This part fixes a robot vacuum's swinging drive arm to the chassis and stops its swing at both ends. Zero is the wheel's axis, wheel up, at the tyre's gearbox face; x runs toward the motor, y up, z away from the tyre.

- Chassis: 5 mm posts ending at (55, -13.5, 25.3), (31.8, -25.5, -37) and (65.5, -13.5, -43), with 2.6 mm screws from below.
- Pivot pin: 3 × 42 mm at (59.5, -20.7), head seat at z 23.2, under it a knurled neck 3.3 × 5.7 to be gripped.
- Arm: eye of radius 3.4 from z -13 to 12.5. Its heel face points at the pivot, 25 degrees above x, 6.6 to 8.9 mm out. The motor end, radius 16 about (53.7, -1.9), drops by 25 degrees. With its cover, motor and encoder it reaches from z -38.4 to 19.

A knock puts 380 N on the heel and 430 N on the pin. Stay above y -32 and clear of the 70 × 15 mm tyre. We need 200,000 a year.

Three screw points, a pivot and two stops at different heights call for one moulding. ABS with 1.8 mm walls forms a tub, open at the top and toward the wheel. It pulls along y, and side cores form the pivot's bores.

Two cheeks, 3.2 mm thick, stand 0.25 mm off the eye's ends. Each takes about half the pin's load: 215 N on 3.2 × 3.06 mm, or 22 MPa. A pad beyond the outer one grips the pin's neck by 0.04 mm, and a 4 mm hole opposite lets a punch drive the pin out.

The upper stop is a ledge along the front wall from cheek to cheek. The heel bears on about 35 mm², so 380 N gives 11 MPa. A 1.6 mm brace runs from the inner cheek to the rear screw boss, and a keel ties the cheeks to the side walls. Two 1.4 mm ribs catch the dropped motor end. Each screw boss has a socket 2.5 mm deep that locates its post.

The model, in build123d:

```python
"""Left bracket."""

import functools
from math import atan2, cos, degrees, hypot, radians, sin, tan
from build123d import *

def polar(radius, angle, start=(0, 0)):
    return start[0] + radius * cos(radians(angle)), start[1] + radius * sin(radians(angle))


def lean(height, angle=1):
    """How far a drafted wall moves over its height."""
    return height * tan(radians(angle))


DRAFT = 1
FINE_DRAFT = 0.6  # the ledge, the brace and the pockets for the screw heads
CENTRES, BEARINGS = [16.1, 16.2, 14.5, 11.4], [26, -24.5, 11, -26]  # from each shaft to the next, starting at the axle
SHAFTS = [(0, 0)]
for distance, bearing in zip(CENTRES, BEARINGS):
    SHAFTS.append(polar(distance, bearing, SHAFTS[-1]))
AXLE, GEAR_C, GEAR_B, GEAR_A, MOTOR = SHAFTS
UNDERSIDE = 0.8
SEAM = 12.5
MOTOR_LOBE = 15.8
MOTOR_END_R = MOTOR_LOBE + lean(SEAM - UNDERSIDE)  # at the parting, where the motor end is widest
SLEEVE_Z = -13
PIVOT = (59.5, -20.7)
SWING = 25  # 27 mm of wheel travel
HEEL_ANGLE, HEEL_FACE = 25, (6.6, 8.9)  # the upper stop: a face in line with the pivot, between these radii
PIVOT_HEAD_D = 4.2
PIVOT_HEAD_Z = 23.2
PIVOT_BOSS_D = 6
PIVOT_D = 3
PIVOT_NECK_D = 3.3
PIVOT_NECK_L = 5.7
NECK_GRIP = 0.04
NECK_FREE = 1.2  # the neck is gripped only below this depth, clear of the outer screw's groove
RIM_DEPTH, BAND_DEPTH, KNUCKLE_DEPTH, NOSE_DEPTH, BOTTOM_DEPTH = 15, 16.3, 21.8, 26.5, 30.4
BRACKET_WALL, BRACKET_FLANGE = 1.8, 0.9
PIN_FACE, FRONT_X, INNER_Z = 23.5, 69.6, -42
PRONG_X, PRONG_WALL_X, PRONG_Z, FLOOR_X, SIDE_X, LAND_Z = 24, 27.5, -28, 35.3, 40.7, 22.6
PLAN = [(PRONG_X, INNER_Z), (66, INNER_Z), (FRONT_X, -38), (FRONT_X, 20), (62.7, PIN_FACE), (57.5, PIN_FACE), (PRONG_X, 29.7)]
SIDE_SLOPE, NOSE_SLOPE = 9, 6  # how far the outer side and the nose have drawn in at the bottom
MOUNTS = [((55, 25.3), 11), ((31.8, -37), 23), ((65.5, -43), 11)]
EARS = [at for at, top in MOUNTS if top < RIM_DEPTH]
MOUNT_D, MOUNT_HOLE, MOUNT_POCKET, MOUNT_SOCKET_H, MOUNT_SEAT = 8.6, 2.9, 5, 2.5, 2  # for the host's 2.6 screws
CHEEK_RADII, PAD_R = (3.5, 4.8), 4.3  # the outer cheek passes the cover
CHEEK_T, CHEEK_FLARE, CHEEK_GAP, CHEEK_PLAY = 3.2, 12, 0.25, 0.06
STOP_RIB, STOP_RIB_X, STOP_RIBS, PUNCH_HOLE = 1.4, (-4.5, 3), (-11, 10.5), 4  # the lower stop, about the dropped motor end
KEEL_X, KEEL_DEPTH = 59, 25.3  # the rib that ties the cheeks to both side walls
BRACE, BRACE_T, BRACE_DEPTH = [(55.3, -15), (34.5, -34.5)], 1.6, 21.2  # leads the stop's moment from the inner cheek to the rear screw
LEDGE_X = 66  # the ledge under the heel runs along the front wall from cheek to cheek
CHEEKS = [(SEAM + CHEEK_GAP, SEAM + CHEEK_GAP + CHEEK_T), (SLEEVE_Z - CHEEK_GAP - CHEEK_T, SLEEVE_Z - CHEEK_GAP)]
DROPPED_MOTOR = polar(hypot(MOTOR[0] - PIVOT[0], MOTOR[1] - PIVOT[1]), degrees(atan2(MOTOR[1] - PIVOT[1], MOTOR[0] - PIVOT[0])) + SWING, PIVOT)


def polygon(points, radius=0):
    with BuildSketch() as outline:
        with BuildLine():
            Polyline(*points, close=True)
        make_face()
        if radius:
            fillet(outline.vertices(), radius)
    return outline.sketch


def drafted(sketch, start, end, draft=DRAFT, plane=Plane.XY):
    """The sketch at height start, drawn to height end; it narrows by the draft on its way."""
    way = plane.z_dir * (end - start)
    prism = Solid.extrude(plane.offset(start) * sketch.face(), way)
    walls = [face for face in prism.faces() if abs(face.normal_at().dot(plane.z_dir)) < 0.5]
    return prism.draft(walls, Plane(plane.offset(start).origin, z_dir=way), draft) if draft else prism


def post(at, diameter, start, end, draft=DRAFT, plane=Plane.XY):
    """A round boss or core pin of that diameter at height start; it narrows by the draft toward end."""
    height = abs(end - start)
    foot = Plane(plane.from_local_coords((*at, start)), z_dir=plane.z_dir * (1 if end > start else -1))
    if not draft:
        return Solid.make_cylinder(diameter / 2, height, foot)
    return Solid.make_cone(diameter / 2, diameter / 2 - lean(height, draft), height, foot)


def inset(points, amounts):
    """A polygon, taken anticlockwise, with each side moved in by its amount."""
    sides = []
    for a, b, amount in zip(points, points[1:] + points[:1], amounts):
        span = hypot(b[0] - a[0], b[1] - a[1])
        nx, ny = (a[1] - b[1]) / span, (b[0] - a[0]) / span
        sides.append((nx, ny, nx * a[0] + ny * a[1] + amount))
    return [((c * f - b * g) / (a * f - b * e), (a * g - c * e) / (a * f - b * e)) for (a, b, c), (e, f, g) in zip(sides[-1:] + sides, sides)]


def tub(wall=0):
    """The bracket's outer body or, given its wall, the room inside, which is open at the top and to the rear."""
    side_from, nose_from = KNUCKLE_DEPTH - 0.4 * wall, NOSE_DEPTH - 0.55 * wall
    with BuildPart() as body:
        for depth in (RIM_DEPTH - wall, side_from, nose_from, BOTTOM_DEPTH - wall):
            draft = lean(depth - BAND_DEPTH)
            side = SIDE_SLOPE * max(depth - side_from, 0) / (BOTTOM_DEPTH - KNUCKLE_DEPTH)
            nose = NOSE_SLOPE * max(depth - nose_from, 0) / (BOTTOM_DEPTH - NOSE_DEPTH)
            steps = [wall + draft + step for step in (0, 0.75 * nose, nose, side, side, side)]
            with BuildSketch(Plane.XZ.offset(depth)):
                Polygon(*inset(PLAN, [*steps, draft - 3 * wall]), align=None)
        loft(ruled=True)
    return body.part


def block(x0, x1, z0, z1, start, end, draft=DRAFT):
    """A drafted rib or cut of the bracket, from depth start to depth end."""
    return drafted(polygon([(x0, z0), (x1, z0), (x1, z1), (x0, z1)]), start, end, draft, Plane.XZ)


def cheek(z0, z1, radius, flare=CHEEK_FLARE):
    """A lug round the pivot that stands on the bracket's floor and runs into its front wall; z0 and z1 are its faces at the pivot's level."""
    foot, top = BOTTOM_DEPTH + 1, -PIVOT[1] - radius
    spread = lean(foot + PIVOT[1])
    with BuildPart() as lug:
        with BuildSketch(Plane.XY.offset(z0 - 1)):
            with BuildLine():
                rear, crown = polar(radius, 180 - flare, PIVOT), polar(radius, 90, PIVOT)
                Polyline(rear, (rear[0] - lean(foot + rear[1], flare), -foot), (FRONT_X, -foot), (FRONT_X, -top), crown)
                RadiusArc(crown, rear, -radius)
            make_face()
        extrude(amount=z1 - z0 + 2, dir=(0, 0, 1))
        add(block(SIDE_X, FRONT_X + 1, z0 - spread, z1 + spread, foot, top - 1), mode=Mode.INTERSECT)
    return lug.part


def ledge():
    """The upper stop. Its top slopes like the heel's face, and follows that face's draft."""
    heel = polygon([PIVOT, polar(2 * HEEL_FACE[1], HEEL_ANGLE, PIVOT), (PIVOT[0], 0)])
    with BuildPart() as stop:
        add(block(LEDGE_X, FRONT_X, CHEEKS[1][1] - 1, CHEEKS[0][0] + 1, RIM_DEPTH, BOTTOM_DEPTH, -FINE_DRAFT))
        add([drafted(heel, UNDERSIDE, end) for end in (SEAM + 2, SLEEVE_Z - 2)], mode=Mode.SUBTRACT)
    return stop.part


def prong_cut():
    """The inner wall ends short of the floor's tip."""
    return block(PRONG_X - 5, PRONG_WALL_X, INNER_Z - 5, PRONG_Z - 1, BOTTOM_DEPTH - BRACKET_WALL, RIM_DEPTH - 1, -DRAFT)


def pivot_bores(beyond=1):
    """The pivot's bore from the outer side, and from the inner side the hole through which a punch drives the pin out."""
    neck, bore, entry = PIVOT_NECK_D - NECK_GRIP, PIVOT_D + CHEEK_PLAY, PIVOT_NECK_D + 0.2
    grip, gap = PIVOT_HEAD_Z - NECK_FREE, CHEEKS[0][1] + 0.8
    outer = [post(PIVOT, PIVOT_HEAD_D + 0.2, PIN_FACE + beyond, PIVOT_HEAD_Z, 0), post(PIVOT, entry, PIVOT_HEAD_Z, grip, 0),
             post(PIVOT, entry, grip, grip - 0.5, 20), post(PIVOT, neck, grip, gap, 0), post(PIVOT, bore, gap, CHEEKS[0][0] - 1, 0)]
    inner = [post(PIVOT, PUNCH_HOLE, INNER_Z - beyond, CHEEKS[1][0] - 1, 0), post(PIVOT, bore, CHEEKS[1][0] - 1, CHEEKS[1][1] + 1, 0)]
    return outer, inner


@functools.cache
def make_left_bracket():
    floor = BOTTOM_DEPTH - BRACKET_WALL
    with BuildPart() as bracket:
        add(tub())
        with BuildSketch(Plane.XZ.offset(RIM_DEPTH)):
            Polygon(*inset(PLAN, [-BRACKET_FLANGE] * 6 + [0]), align=None)
            with Locations(EARS):
                Circle(MOUNT_D / 2 + 0.3)
        extrude(amount=BAND_DEPTH - RIM_DEPTH)
        add(tub(BRACKET_WALL), mode=Mode.SUBTRACT)
        # the rear is cut back for the wheel and the arm
        add(block(0, FLOOR_X, PRONG_Z, 40, BOTTOM_DEPTH + 1, RIM_DEPTH - 1), mode=Mode.SUBTRACT)
        add(block(0, SIDE_X, LAND_Z, 40, BOTTOM_DEPTH + 1, RIM_DEPTH - 1), mode=Mode.SUBTRACT)
        add(prong_cut(), mode=Mode.SUBTRACT)
        # screw bosses, the cheeks, the pad that grips the pin, the keel, the brace and the two stops
        inside = [post(at, MOUNT_D, top, BOTTOM_DEPTH + 1, -DRAFT, Plane.XZ) for at, top in MOUNTS]
        inside += [cheek(*faces, radius) for faces, radius in zip(CHEEKS, CHEEK_RADII)]
        pad = cheek(PIVOT_HEAD_Z - PIVOT_NECK_L, PIVOT_HEAD_Z, PAD_R, DRAFT)
        inside += [pad - block(PIVOT[0] + PAD_R, FRONT_X + 1, 0, PIN_FACE + 1, BOTTOM_DEPTH + 2, 0, -DRAFT), ledge()]
        (x, z), top = MOUNTS[1]
        inside.append(block(x - STOP_RIB / 2, x + STOP_RIB / 2, z, PRONG_Z - 2, top + 0.5, floor + 1, -DRAFT))
        inside.append(block(KEEL_X - STOP_RIB / 2, KEEL_X + STOP_RIB / 2, INNER_Z, PIN_FACE, KEEL_DEPTH, floor + 1, -DRAFT))
        across = degrees(atan2(BRACE[1][1] - BRACE[0][1], BRACE[1][0] - BRACE[0][0])) + 90
        brace = polygon([polar(side * BRACE_T / 2, across, BRACE[end]) for side, end in ((-1, 0), (-1, 1), (1, 1), (1, 0))])
        inside.append(drafted(brace, BRACE_DEPTH, floor + 1, -FINE_DRAFT, Plane.XZ))
        for z in STOP_RIBS:  # each rises by the draft of the housing above it
            rib, (start, end) = (z - STOP_RIB / 2, z + STOP_RIB / 2), (DROPPED_MOTOR[0] + x for x in STOP_RIB_X)
            top = MOTOR_END_R - DROPPED_MOTOR[1] - lean(abs(z - UNDERSIDE) - STOP_RIB / 2)
            inside.append(block(start, KEEL_X, *rib, top, floor + 1, -DRAFT) - block(end, FRONT_X, z - 2, z + 2, KEEL_DEPTH, top - 1, -DRAFT))
        within = tub(BRACKET_WALL / 2) + [post(at, 2 * MOUNT_D, 0, (RIM_DEPTH + BAND_DEPTH) / 2, 0, Plane.XZ) for at in EARS]
        add([solid for feature in inside for solid in (feature & within).solids()])
        add(post(PIVOT, PIVOT_BOSS_D, PIVOT_HEAD_Z, PIVOT_HEAD_Z - PIVOT_NECK_L + 1, 0))  # closes the pin's seat where the side slopes away
        for at, top in MOUNTS:  # a socket for the host's boss, the screw's hole, and a pocket for its head
            head = top + MOUNT_SOCKET_H + MOUNT_SEAT
            add([post(at, MOUNT_POCKET + 0.2, top, top + MOUNT_SOCKET_H, DRAFT, Plane.XZ), post(at, MOUNT_HOLE, top, head, 0, Plane.XZ),
                 post(at, MOUNT_POCKET, head, BOTTOM_DEPTH + 1, -FINE_DRAFT, Plane.XZ)], mode=Mode.SUBTRACT)
        for bores in pivot_bores():
            add(bores, mode=Mode.SUBTRACT)
    return bracket.part


result = make_left_bracket()
```
